The microscope's table top is 45 mm MDF in two halves that draw out sideways. Each half is screwed to a steel side rail, so its inner edge needs support at the front and at the rear. I need the piece that gives it.

Take the cabinet's centre as datum, x across, y to the rear. The side rails are welded box tube, 30 mm high, with tops level with the table's underside and inner faces at x ±368.5. The seam between the halves is at x 60. The support may lie between y 385 and 420, front and rear alike, and up to 20 mm below the table. The halves must slide over it without catching.

Worst load, with someone leaning at the seam: 250 N, table included. The frame is welded and powder-coated as one. We need 160 a year.

The job is a short beam between two rails with a flat top for the MDF to slide on. A sawn flat bar does that with no other work. It is mild steel S235, so it welds to the rails and is coated with the frame.

The length is the gap between the rails, 737 mm. The section is 25 × 12 mm, laid flat, which uses 12 of the 20 mm of height and gives the table a broad track.

With the ends taken as hinged, 250 N at the seam bends it with 250 × 428 × 308/737 = 45 N m. On a section modulus of 600 mm³ that is 75 MPa, a third of yield. The sag would be 2.6 mm with hinged ends and 0.6 mm with rigid ones; the welds put it in between. There are no holes, because the table is screwed to the rails only.

CAD program (CadQuery, mm):

```python
"""Table bearer. The origin is the bar's middle: x 0, y 401 (rear) or -401 (front), 6 below the table's underside."""

import cadquery as cq

SHEET_T = 1.5
CABINET_W = 840
BEARER_W = 25
BEARER_T = 12
TUBE = 50
POST_X = CABINET_W / 2 - SHEET_T - TUBE / 2
SPAN = 2 * POST_X - TUBE


def make_table_bearer():
    return cq.Workplane("XY").box(SPAN, BEARER_W, BEARER_T)


result = make_table_bearer()
```
